This is the working body of a flat air bearing that guides the slides of a measuring machine.

- It floats 5 to 10 µm off a guide face of lapped granite or ground aluminium on air at 0.4 MPa, under 325 N of preload and up to 110 N more.
- A bonded plate 4 mm thick closes its back. A ball seat in the plate's middle takes the load. Two M3 screws end in the plate, 18 mm to either side along the pad, and their tips may stand slightly proud.
- Air arrives at one end by an M3 fitting.
- Bought sapphire jets, 2 mm across and 1 mm thick with a 0.08 mm hole, meter it.
- Room: 80 mm along the way, 53 mm across, 11 mm for the body.
- The film must not hammer, and the face must survive a landing without air.
- 2,700 a year.

Load sets the area. A groove round 50 × 24 mm encloses 1,200 mm², which at full supply would alone give 480 N. The 435 N needed leaves a pressure drop across the jets, and that drop makes the film stiff. The body is 75 × 50 × 9 mm.

Trapped air makes a pad hammer, so the volume behind the film is tiny. The groove is a V, 0.1 mm wide and 0.05 mm deep, and two 0.4 mm holes feed it from the jets. The roomy passage lies before the jets: a 3 mm gallery milled into the back, which the bonded plate closes.

The M3 inlet reaches the gallery through a 2 mm hole. Two shallow recesses clear the screw tips.

It is milled from 6061 bar, back first. The face is then ground, hard-anodised against landings, and lapped. Grinding would take off a groove 0.05 mm deep, so a diamond point cuts it after the lapping, and a last touch on the lap clears its edges.

CAD program (CadQuery, mm):

```python
"""Guide pad."""

import cadquery as cq

PAD_L, PAD_T, PAD_BACK_T = 75, 13, 4
GALLERY_W, GALLERY_Z, GROOVE_W = 3, 3, 0.1  # groove and jet holes hold little air, so that the film damps and the pad doesn't hammer
JET_SIZE = (2, 1)
JET_WAY = 0.4
# the jets feed a ring groove, which holds the pressure over all the face within it; loads at 0.4 MPa on films of 0.010 and 0.005
PAD_W, RING, JETS = 50, (50, 24), [(0, -12), (0, 12)]  # 210 and 540 N
RING_R = 2
PAD_INLET_Z = 5
KEEPER_X = (-18, 18)
KEEPER_D = 3.4
INLET_D = 2
TAP_D, TAP_PITCH, TAP_DEPTH = 3, 0.5, 5
PAD_BODY_T = PAD_T - PAD_BACK_T


def rounded_block(length, width, radius, z, height):
    return (
        cq.Workplane("XY", origin=(0, 0, z))
        .box(length, width, height, centered=(True, True, False))
        .edges("|Z")
        .fillet(radius)
    )


part = rounded_block(PAD_L, PAD_W, 4, 0, PAD_BODY_T)

# Gallery, open to the back
gallery = rounded_block(
    RING[0] + GALLERY_W, RING[1] + GALLERY_W, RING_R + GALLERY_W / 2, GALLERY_Z, PAD_T
).cut(
    rounded_block(RING[0] - GALLERY_W, RING[1] - GALLERY_W, RING_R - GALLERY_W / 2, GALLERY_Z, PAD_T)
)
part = part.cut(gallery)

# Ring groove in the face
u, v, r = RING[0] / 2, RING[1] / 2, RING_R
ring = (
    cq.Workplane("XY")
    .moveTo(0, -v)
    .lineTo(u - r, -v)
    .tangentArcPoint((r, r))
    .lineTo(u, v - r)
    .tangentArcPoint((-r, r))
    .lineTo(-u + r, v)
    .tangentArcPoint((-r, -r))
    .lineTo(-u, -v + r)
    .tangentArcPoint((r, -r))
    .close()
)
vee = [(-v + across, GROOVE_W / 2 - abs(across)) for across in (-GROOVE_W, 0, GROOVE_W)]
part = part.cut(cq.Workplane("YZ").polyline(vee).close().sweep(ring))

# Jets and their seats
jewel, seat = JET_SIZE
part = part.cut(
    cq.Workplane("XY", origin=(0, 0, -0.5)).pushPoints(JETS).circle(JET_WAY / 2).extrude(GALLERY_Z - seat + 1)
)
part = part.cut(
    cq.Workplane("XY", origin=(0, 0, GALLERY_Z - seat))
    .pushPoints(JETS)
    .circle((jewel + 0.05) / 2)
    .extrude(seat + 0.5)
)

# Keeper recesses
part = part.cut(
    cq.Workplane("XY", origin=(0, 0, PAD_BODY_T - 1))
    .pushPoints([(x, 0) for x in KEEPER_X])
    .circle(KEEPER_D / 2)
    .extrude(1.5)
)

# Inlet: drilled to the gallery, tapped at its mouth
inlet = (PAD_L / 2, 0, PAD_INLET_Z)
to_gallery = (PAD_L - RING[0] - GALLERY_W) / 2
part = part.cut(cq.Workplane("YZ", origin=inlet).circle(INLET_D / 2).extrude(-(to_gallery + 0.5)))

core = (TAP_D - TAP_PITCH) / 2
end = TAP_DEPTH + 2.5 * TAP_PITCH  # past the thread by the run-out of the tap
thread = (
    cq.Workplane("XZ", origin=inlet)
    .polyline([
        (0.5, 0),
        (0.5, TAP_D / 2),
        (-TAP_DEPTH, TAP_D / 2),
        (-TAP_DEPTH, core),
        (-end, core),
        (-end - 0.6 * core, 0),
    ])
    .close()
    .revolve(360, (0, 0, 0), (1, 0, 0))
)
part = part.cut(thread)

result = part
```
